Each siphon coffee maker comes with one hand tool that measures ground coffee and then stirs it in the brew, 50,000 a year. A level measure should be about 10 g, which is 25 to 32 ml of grounds. For stirring, its other end has to reach the floor of a glass funnel 125 mm deep and about 81 mm wide, in water near 100 °C, with up to 2 N at the tip and the fingers staying above the rim; a cotton filter lies on that floor and must not be torn. It lies on the table between uses and touches food.

Both jobs go into one polypropylene moulding, which suits food and hot water: a bowl at one end, a paddle at the other, 225 mm overall.

The bowl is 53 mm across and 22 mm deep outside, with a broad inner radius so grounds tip out cleanly. It holds about 29 ml level. From the bowl's edge to the paddle's end is 172 mm, so in a 125 mm funnel the bowl stays some 47 mm above the rim.

The paddle is a shallow dish 23 mm wide, narrow enough to move freely, and its rounded end spares the cotton.

The shank is 8 x 4.2 mm. Held just above the funnel's rim, 2 N acts on about 130 mm, and 260 N·mm / 18 mm³ = 14 MPa, which polypropylene carries there, out of the hot water. Eighteen low ribs give grip to wet fingers, and the shank widens where it joins the bowl. Walls are 1.8 mm, and the shape needs no slides.

The part in FreeCAD (millimetres):

```python
"""Scoop."""

import math

import FreeCAD as App
import Part
from FreeCAD import Vector

EDGE = 0.5
BOWL_R, BOWL_H, SCOOP_WALL, SCOOP_LIP = 26.5, 19.5, 1.8, 2.4
PADDLE_X, PADDLE_R, PADDLE_H, PADDLE_L, PADDLE_END_R = 161, 11.5, 3.5, 38, 26
SHANK_W, SHANK_T, SHANK_FROM, SHANK_TO, SHANK_CREST = 8, 4.2, 22, 154, 0.12
SHANK_NECK = ((0, 19), (6, 11), (14, 7))
GRIP_RIBS, GRIP_RIB_FROM, GRIP_RIB_PITCH = 18, 28, 3.5


def outline(corners):
    """A wire in the YZ plane through corners (u, v) or (u, v, radius)."""
    points = [Vector(0, c[0], c[1]) for c in corners]
    bends = []
    for k, corner in enumerate(corners):
        point = points[k]
        if len(corner) == 3:
            radius = corner[2]
            back = (points[k - 1] - point).normalize()
            ahead = (points[(k + 1) % len(points)] - point).normalize()
            inward = (back + ahead).normalize()
            half = back.getAngle(ahead) / 2
            reach = radius / math.tan(half)
            bends.append(
                [point + back * reach, point + inward * (radius / math.sin(half) - radius), point + ahead * reach]
            )
        else:
            bends.append([point])
    edges = []
    for k, bend in enumerate(bends):
        edges.append(Part.LineSegment(bends[k - 1][-1], bend[0]).toShape())
        if len(bend) == 3:
            edges.append(Part.Arc(*bend).toShape())
    return Part.Wire(edges)


def dish(radius, depth, hollow):
    """Half the section of the scoop's bowl or paddle, or of the hollow in it."""
    top, inner = depth + SCOOP_LIP, radius - SCOOP_WALL
    if hollow:
        corners = [(0, SCOOP_WALL), (inner - depth / 25, SCOOP_WALL, depth - SCOOP_WALL), (inner, top), (0, top)]
    else:
        corners = [(0, 0), (radius - depth / 30, 0, depth - 0.3), (radius, depth), (radius - 0.1, top, 0.6), (0, top)]
    return Part.Face(outline(corners))


def tangent_arc(start, tangent, end):
    """An arc from start to end that sets off along tangent."""
    chord = end - start
    cosine = tangent.dot(chord) / chord.Length
    middle = start + (tangent * chord.Length + chord) * (0.5 / (1 + cosine))
    return Part.Arc(start, middle, end).toShape()


def shank_line():
    start, end = Vector(SHANK_FROM, 0, BOWL_H), Vector(SHANK_TO, 0, PADDLE_H)
    joint = start + (end - start) * SHANK_CREST
    crest = tangent_arc(start, Vector(1, 0, 0), joint)
    fall = tangent_arc(joint, crest.tangentAt(crest.LastParameter), end)
    return crest, fall


crest, fall = shank_line()


def shank_at(distance):
    """The point and the direction of the shank line at a distance from its start."""
    edge = crest
    if distance > crest.Length:
        edge, distance = fall, distance - crest.Length
    parameter = edge.getParameterByLength(distance)
    return edge.valueAt(parameter), edge.tangentAt(parameter)


spots = [GRIP_RIB_FROM + k * GRIP_RIB_PITCH for k in range(GRIP_RIBS)]
across = Vector(0, 1, 0)

side, r = (SHANK_W - SHANK_T) / 2, SHANK_T / 2
slot = Part.Wire(
    [
        Part.LineSegment(Vector(0, -side, -r), Vector(0, side, -r)).toShape(),
        Part.Arc(Vector(0, side, -r), Vector(0, side + r, 0), Vector(0, side, r)).toShape(),
        Part.LineSegment(Vector(0, side, r), Vector(0, -side, r)).toShape(),
        Part.Arc(Vector(0, -side, r), Vector(0, -side - r, 0), Vector(0, -side, -r)).toShape(),
    ]
)
slot.translate(Vector(SHANK_FROM, 0, BOWL_H))
scoop = Part.Wire([crest, fall]).makePipeShell([slot], True, False)

# the shank widens into the bowl
sections = []
for along, width in SHANK_NECK:
    center, tangent = shank_at(along)
    ellipse = Part.Ellipse(
        center + across * (width / 2),
        center + tangent.cross(across) * (SHANK_T / 2 - 0.2),
        center,
    )
    sections.append(Part.Wire([ellipse.toShape()]))
neck = Part.makeLoft(sections, True, False, False, 8)

# the ribs narrow by 20 degrees to both sides
rib_h = SHANK_T / 2 + 0.2
sections = []
for height in (-rib_h, 0, rib_h):
    inset = abs(height) * math.tan(math.radians(20))
    u, v, radius = 2.7 / 2 - inset, (SHANK_W + 0.6) / 2 - inset, 1.2 - inset
    section = outline([(-u, -v, radius), (u, -v, radius), (u, v, radius), (-u, v, radius)])
    sections.append(section.translated(Vector(height, 0, 0)))
rib = Part.makeLoft(sections, True, True)

ribs = []
for s in spots:
    position, tangent = shank_at(s)
    placed = rib.copy()
    placed.Placement = App.Placement(position, App.Rotation(tangent.cross(across), tangent, across))
    ribs.append(placed)
scoop = scoop.multiFuse(ribs)

for hollow in (False, True):
    bowl = dish(BOWL_R, BOWL_H, hollow).revolve(Vector(0, 0, 0), Vector(0, 0, 1), 360)
    section = dish(PADDLE_R, PADDLE_H, hollow)
    section.translate(Vector(PADDLE_X, 0, 0))
    paddle_back = section.revolve(Vector(PADDLE_X, 0, 0), Vector(0, 0, 1), 180)
    paddle_half = section.extrude(Vector(PADDLE_L, 0, 0))
    other_half = paddle_half.mirror(Vector(0, 0, 0), Vector(0, 1, 0))
    paddle = paddle_back.multiFuse([paddle_half, other_half]).removeSplitter()
    if hollow:
        scoop = scoop.cut(bowl).cut(paddle)
    else:
        # the neck joins after removeSplitter, which would spoil its faces along their seam
        scoop = scoop.fuse(bowl).fuse(paddle).removeSplitter().fuse(neck)

# the paddle's rim falls toward its end
end, top = PADDLE_X + PADDLE_L, PADDLE_H + SCOOP_LIP + 0.1
y = -2 * PADDLE_R
fall_section = Part.makePolygon(
    [Vector(PADDLE_X, y, top), Vector(end, y, PADDLE_H + 0.3), Vector(end, y, top), Vector(PADDLE_X, y, top)]
)
scoop = scoop.cut(Part.Face(fall_section).extrude(Vector(0, 4 * PADDLE_R, 0)))

# its end is rounded
block = Part.makeBox(PADDLE_R, 2.2 * PADDLE_R, top, Vector(end - PADDLE_R / 2, -1.1 * PADDLE_R, 0))
scoop = scoop.cut(block.cut(Part.makeCylinder(PADDLE_END_R, top, Vector(end - EDGE - PADDLE_END_R, 0, 0))))

result = scoop
Part.show(result)
```
